- Carries a mains socket box beside the rear post of a mobile cattle crush.
- Datum: the box's mounting centre, on its rear face.
- Post: flat outer side 229 mm inboard of the datum, 76.2 mm deep, from 13 in front of the datum to 63 behind it.
- Box: 190 wide, 4.5 kg, with three M8 threads in its back: one 10 above the datum, and two 110 below it and 55 to each side.
- A bearing plate on the post begins 47 above the datum.
- The frame's protective earth needs its own M6 screw here, on bare metal, clear of the box.
- Load: a tugged cable or a leaning cow, 500 N fore and aft at the datum.
- Hose-down. 20 a year.

The box needs a flat back and the post offers a flat side, so one upright plate welded by its edge joins them. It is laser cut, with no fold.

A tug bends it across its thickness, 229 mm from the weld: 114 N m. The plate is 175 mm high, from 140 below the datum to 35 above, which stays 12 mm under the bearing plate. In 6.35 mm that gives 1,180 mm³ and 97 MPa, so S235 does.

Three 9 mm holes take the box's screws from behind, where they can be reached with the box held in place. The earth screw has an M6 thread 140 mm inboard of the datum. That is 45 mm clear of the box, so the joint can be seen and tested without taking anything off. It is tapped after welding, and its face has to be kept free of paint.

The part in OpenSCAD (millimetres):

```openscad
// Mains bracket. x outboard, y up; the box lies on the +z face, and the origin is at mid-thickness, 3.2 behind the datum.

$fn = 96;

T6 = 6.35;
BIG = 76.2;
CLEAR_8 = 9;
PASSAGE = 800;
OUT_X = PASSAGE / 2 + BIG;
FRAME_EARTH = [-140, -60];
MAINS_X = 705;
MAINS_SCREWS = [[-55, -110], [55, -110], [0, 10]];

root = OUT_X - MAINS_X;
right = 80;
bottom = -140;
top = 35;
corner_r = 15;

module outline() {
    hull() {
        translate([root, bottom])
            square([1, top - bottom]);
        for (y = [bottom + corner_r, top - corner_r])
            translate([right - corner_r, y])
                circle(r = corner_r);
    }
}

module holes(d, points) {
    for (p = points)
        translate(p)
            circle(d = d);
}

module bracket() {
    linear_extrude(height = T6, center = true)
        difference() {
            outline();
            holes(CLEAR_8, MAINS_SCREWS);
            holes(6, [FRAME_EARTH]);
        }
}

bracket();
```
